Power for a toy's wagging tail leaves the gear train here, and must let go when someone holds the tail. The gear sits free on a 7 mm shaft, on the shaft's 11 mm flange, whose top is at height 18.5 and foot at 17; an acetal pinion of 8 teeth, module 0.8, shift +0.4, drives it 3:1 from 12.8 mm away at heights 14.5 to 21.5, and another wheel turns below it up to height 14.5. From height 21 up, an acetal ring 13 mm across, keyed to the shaft and free to slide, is pressed down with up to 21 N; the gear must drive this ring up to about 0.15 N m and slip above that, at 70 rpm, in grease, and 20,000 are wanted a year.

Slipping has to happen between this gear and the ring, so the drive is by ramps, not by keys. Four radial dogs, 1.2 mm high with 40° flanks, stand on the top face between radii of 3.7 and 6.5 mm. Without friction they let go at 21 N × 5.1 mm × tan 40° = 0.09 N m. Greased friction should lift that to about 0.15 N m, which is to be tested.

The gear is moulded in PA6, against an acetal pinion and ring. It has 24 teeth of module 0.8, shifted −0.4 to suit the pinion, and is 5.5 mm wide between heights 15.5 and 21, 1 mm clear of the wheel below.

A 13 mm recess from below takes the shaft's flange and leaves a 2.5 mm web to rest on it. So the flange needs no height of its own. The 7.2 mm bore turns on the shaft only during a slip.

The part in build123d (millimetres):

```python
"""Output gear. It runs loose on the crank shaft, and drives it through the clutch."""

import math
from build123d import *

DRAFT = 1.0
STAGES = [(0.5, 8, 35, 0.4, 3.5, 6), (0.5, 14, 33, 0.25, 7, 10), (0.5, 9, 37, 0.4, 11, 14.5), (0.8, 8, 24, 0.4, 15.5, 21)]
BACKLASH = 0.14
RUN = 0.2
SHAFT_D = 7
WEB_Z = 18.5
CLUTCH_D = 13
DOGS = 4
DOG_HEIGHT = 1.2
DOG_FLANK = 40
CUT = Mode.SUBTRACT
ON_BASE = (Align.CENTER, Align.CENTER, Align.MIN)


def tan(degrees):
    return math.tan(math.radians(degrees))


def polar(radius, degrees):
    return radius * math.cos(math.radians(degrees)), radius * math.sin(math.radians(degrees))


def peg(d, root, tip, draft=DRAFT, mode=Mode.ADD):
    """A round boss or cored hole from height root to tip, d across at its tip."""
    radii = (d / 2 + abs(tip - root) * tan(draft), d / 2)[::1 if tip > root else -1]
    with Locations((0, 0, min(root, tip))):
        if draft:
            Cone(*radii, abs(tip - root), align=ON_BASE, mode=mode)
        else:
            Cylinder(d / 2, abs(tip - root), align=ON_BASE, mode=mode)


def bore(d, z0, z1, mode=CUT):
    peg(d, z0, z1, 0, mode)


def drafted(sketch, root, tip, draft=DRAFT, mode=Mode.ADD):
    """The sketch, extruded from height root to tip; it narrows by the draft."""
    for face in sketch.faces():
        face = face if face.normal_at().Z > 0 else -face
        solid = Solid.extrude_taper(face, (0, 0, abs(tip - root)), draft) if draft else Solid.extrude(face, (0, 0, abs(tip - root)))
        add(Pos(0, 0, root) * (solid if tip > root else solid.mirror(Plane.XY)), mode=mode)


def teeth(module, count, shift):
    """Involute teeth of 20 degrees, one of them on +x."""
    pitch = module * count / 2
    base, root = pitch * math.cos(math.radians(20)), pitch + (shift - 1.25) * module
    tip = pitch + module * (1 + shift - 0.15 * (count < 12))

    def half_angle(r):
        rolled = math.acos(min(base / r, 1))
        return math.degrees((math.pi / 2 + 2 * shift * tan(20) - BACKLASH) / count + tan(20) - math.radians(20) - math.tan(rolled) + rolled)

    low = max(base, root)
    edges = []
    for k in range(count):
        def flank(r, way):
            return polar(r, 360 * k / count + way * half_angle(r))
        for way in (1, -1):
            edges.append(Edge.make_three_point_arc(*(flank(r, way) for r in (low, (low + tip) / 2, tip))))
            if low > root:
                edges.append(Edge.make_line(flank(root, way), flank(low, way)))
        edges.append(Edge.make_line(flank(tip, -1), flank(tip, 1)))
        edges.append(Edge.make_line(flank(root, 1), polar(root, 360 * (k + 1) / count - half_angle(root))))
    return Face(Wire(edges))


def wheel(stage):
    """A wheel shows a gap to the pinion on its -x side."""
    module, _, count, shift, z0, z1 = STAGES[stage]
    drafted(teeth(module, count, -shift).rotate(Axis.Z, 180 + 180 / count), z0, z1, 0)


def dogs(z, inner, outer, play, mode):
    """Radial ramps on z, over which the clutch slips."""
    half = 0.3 + play + DOG_HEIGHT / tan(DOG_FLANK)
    ramp = Face(Wire.make_polygon([(0, -half, 0), (0, half, 0), (0, 0.3 + play, DOG_HEIGHT + play), (0, -0.3 - play, DOG_HEIGHT + play)]))
    with PolarLocations(inner, DOGS, 180 / DOGS):
        add(Pos(0, 0, z) * Solid.extrude(ramp, (outer - inner, 0, 0)), mode=mode)


z0, z1 = STAGES[3][4:]
with BuildPart() as gear:
    wheel(3)
    peg(CLUTCH_D, z0 - 1, WEB_Z, 2, CUT)
    dogs(z1, SHAFT_D / 2 + 0.2, CLUTCH_D / 2, 0, Mode.ADD)
    bore(SHAFT_D + RUN, z0, z1 + DOG_HEIGHT)

result = gear.part
```
